This pivot joins a swinging load-break blade to its cast mount on a 27 kV fuse cutout and must let the blade turn 55 degrees freely while it passes 100 A from blade to mount for a fraction of a second. The mount has a 5.1 mm hole through a boss 16.4 mm long; on its front face lie a wave washer with an 8.2 mm bore, squeezed to 0.6 mm and pushing with 25 N, and then the blade, 2 mm thick with a 7.2 mm hole. A 28 mm barrel, square to the pivot and with its axis 11 mm to one side of the pivot's, touches the mount's back face, and the 20,000 pivots made each year must still turn freely after years of rain and ice.

If a plain rivet were closed here, it would clamp the blade. So this one has a shoulder, 7 mm wide and 2.6 mm long, that seats on the mount. Its length is the blade's 2 mm plus 0.6 mm for the washer, so closing the far end cannot squeeze either.

Brass C260 is ductile enough to be headed cold and then spun over, and it conducts.  Silver plating keeps the contact with the blade good.

The current enters through the head, because the washer presses the blade against it. The 9 mm head covers a ring of π/4 x (9² - 7.2²) = 23 mm² round the blade's hole, about 1.1 MPa under 25 N. The 5 mm stem then carries 100 / 19.6 = 5.1 A/mm², for a moment only.

Behind the mount the stem is spun to 7 mm wide and 1.5 mm thick, which clears the barrel by 0.6 mm.

CAD program (CadQuery, mm):

```python
"""Pivot rivet."""

import cadquery as cq

CHUTE = cq.Vector(106, -32, 455)
FERRULE_D = 28
BLADE = cq.Vector(149, CHUTE.y, 325)
BLADE_T = 2
WAVE_H = 0.6
JOURNAL_D, JOURNAL_L, STEM_D, PIVOT_HEAD_D, PIVOT_HEAD_H, DIMPLE_D, DIMPLE_H, UPSET_D, UPSET_H = 7, BLADE_T + WAVE_H, 5, 9, 1.5, 4, 0.8, 7, 1.5
ARBOR_L = -BLADE.y - BLADE_T / 2 - WAVE_H - FERRULE_D / 2

PIVOT_BODY = [(STEM_D / 2, 0), (JOURNAL_D / 2, 0), (JOURNAL_D / 2, JOURNAL_L), (PIVOT_HEAD_D / 2, JOURNAL_L),
              *[(r, JOURNAL_L + PIVOT_HEAD_H - down) for r, down in ((PIVOT_HEAD_D / 2, 0.5), (PIVOT_HEAD_D / 2 - 0.5, 0), (DIMPLE_D / 2, 0), (DIMPLE_D / 2 - DIMPLE_H, DIMPLE_H), (0, DIMPLE_H))]]

rivet = (
    cq.Workplane("XZ")
    .polyline([(0, -ARBOR_L), (STEM_D / 2, -ARBOR_L), *PIVOT_BODY])
    .close()
    .revolve(360, (0, 0, 0), (0, 1, 0))
)
upset = cq.Workplane("XY", origin=(0, 0, -ARBOR_L)).circle(UPSET_D / 2).extrude(-UPSET_H)

result = rivet.union(upset)
```
